- This part holds a bevel pinion and its gearmotor in line, inside the joint drive of a walking exoskeleton.
- Datum: the joint axis at the drive's inner face; x along the motor, z outward. The motor's axis lies at z 34.
- Pinion: 20 mm journal in two needle cups, 26 mm outside and 12 long, at x 47.5 and x 60. Its teeth end at x 42.5.
- Gearhead: face at x 75, pilot 25.94 × 2, four M4 threads on a 35 mm circle at 45 degrees.
- Frame: seat at z 10, with M5 screws from below at x 52 and 69 and 4 mm dowels at x 61, all at y ±18.
- A cable tie base goes on either side at x 60, z 34, with an M3 screw.
- Room: 48 wide between walls, which end at z 30, below the cable tie base, and up to z 63 on the centre line.
- Load: 125 N m at the joint, through a wheel of 36.5 mm mean radius.
- Greased surroundings; 400 a year.

The driving part of the tooth force is 125 / 0.0365 = 3.4 kN, and it acts ahead of both needle cups. The front cup takes 3.4 × 29.5 / 12.5 = 8 kN. The cups must therefore sit in a stiff block and in line with the gearhead.

I mill the block from 7075-T6 bar and run one 25.96 mm bore right through it. Both cups and the gearhead's pilot share that bore, so one pass lines them up. The slight undersize grips the thin cups.

The block is 46 wide and 28 long, which leaves 10 mm of metal beside the bore. Its top corners are rounded to 18 mm.

Long M4 screws pass through the block from the pinion's end into the gearhead. Two dowels fix its place on the frame, so the mesh returns after a repair; four M5 screws in blind threads hold it down. Both sides have an M3 thread, so one part serves left and right drives.

The part in build123d (millimetres):

```python
"""Motor mount. Holds the pinion's two needle cups and the gearhead's pilot in one bore."""

from math import cos, radians, sin
from build123d import *

PITCH = {2.5: 0.45, 3: 0.5, 4: 0.7, 5: 0.8, 6: 1, 8: 1.25, 12: 1.75}  # ISO 261
TAP_DRILL = {2.5: 2.05, 3: 2.5, 4: 3.3, 5: 4.2, 6: 5, 8: 6.8, 12: 10.2}
CLEARANCE = {2.5: 2.9, 3: 3.4, 4: 4.5, 5: 5.5, 6: 6.6, 8: 9}  # ISO 273
TAP_ROOM = 3  # pitches drilled past a blind thread
LEAD_IN = 0.5


def polar(r, angle):
    return r * cos(radians(angle)), r * sin(radians(angle))


CHAMBER_FLOOR = 10
DOWEL_D = 4
DOWEL_DEEP = 6
MOTOR_Z = 34
NEEDLE_D = 26
NEEDLE_SEAT_D = NEEDLE_D - 0.04  # R7, as a drawn cup needs in aluminium
MOUNT_FROM, MOUNT_TO, MOUNT_R, MOUNT_THREAD = 47, 75, 23, 10.5
MOUNT_SCREWS = [(x, y) for x in (52, 69) for y in (-18, 18)]
MOUNT_DOWELS = [(61, -18), (61, 18)]
SADDLE_X, SADDLE_Z, SADDLE_THREAD = 60, 34, 6
MOUNT_SIDE, MOUNT_CROWN_R = 39, 18
GEARHEAD_SCREWS = [polar(17.5, 45 + 90 * k) for k in range(4)]  # M4 on the gearhead's circle of 35
TOP = (Align.CENTER, Align.CENTER, Align.MAX)
FLIP = Rot(180, 0, 0)


def frame_at(origin, x_dir, z_dir):
    return Plane(origin=origin, x_dir=x_dir, z_dir=z_dir).location


def spots(points, z=0, under=False):
    """Places on a face at height z, their z pointing out of it."""
    return [Pos(x, y, z) * (FLIP if under else Pos()) for x, y in points]


def spin(profile, at=Pos(), mode=Mode.ADD):
    """Revolves (radius, z) points about z."""
    with BuildSketch(Plane.XZ, mode=Mode.PRIVATE) as half:
        Polygon(*profile, align=None)
    revolve(at * half.sketch, Axis.Z.located(at), mode=mode)


def drill(places, d, depth):
    with Locations(*places):
        Cylinder(d / 2, depth, align=TOP, mode=Mode.SUBTRACT)


def tap_blind(places, m, depth):
    drill(places, m, depth)
    drill(places, TAP_DRILL[m], depth + TAP_ROOM * PITCH[m])


def ream_blind(places, d, depth):
    drill(places, d, depth)
    drill(places, d - 0.2, depth + 0.5)


def wall_spot(x, y, z, heading, lean=0):
    """A place on an upright wall, its z pointing out along heading."""
    return Pos(x, y, z) * Rot(0, 0, heading) * Rot(0, 90 - lean, 0)


MOTOR_AXIS = frame_at((0, 0, MOTOR_Z), (0, 0, 1), (-1, 0, 0))  # at the cones' apex, z from the motor toward the joint


def saddle_spot(hand):
    return wall_spot(SADDLE_X, hand * MOUNT_R, SADDLE_Z, hand * 90)


r = NEEDLE_SEAT_D / 2
with BuildPart() as p:
    with BuildSketch(Plane.YZ.offset(MOUNT_FROM)) as section:
        with Locations((0, CHAMBER_FLOOR)):
            Rectangle(2 * MOUNT_R, MOUNT_SIDE + MOUNT_CROWN_R - CHAMBER_FLOOR, align=(Align.CENTER, Align.MIN))
        fillet(section.vertices().group_by(Axis.Y)[-1], MOUNT_CROWN_R)
    extrude(amount=MOUNT_TO - MOUNT_FROM)
    spin([(0, -MOUNT_FROM), (r + LEAD_IN, -MOUNT_FROM), (r, -MOUNT_FROM - LEAD_IN), (r, LEAD_IN - MOUNT_TO),
          (r + LEAD_IN, -MOUNT_TO), (0, -MOUNT_TO)], MOTOR_AXIS, Mode.SUBTRACT)
    drill([MOTOR_AXIS * place for place in spots(GEARHEAD_SCREWS, -MOUNT_FROM)], CLEARANCE[4], MOUNT_TO - MOUNT_FROM)
    tap_blind(spots(MOUNT_SCREWS, CHAMBER_FLOOR, under=True), 5, MOUNT_THREAD)
    ream_blind(spots(MOUNT_DOWELS, CHAMBER_FLOOR, under=True), DOWEL_D, DOWEL_DEEP)
    tap_blind([saddle_spot(1), saddle_spot(-1)], 3, SADDLE_THREAD)

result = p.part
```
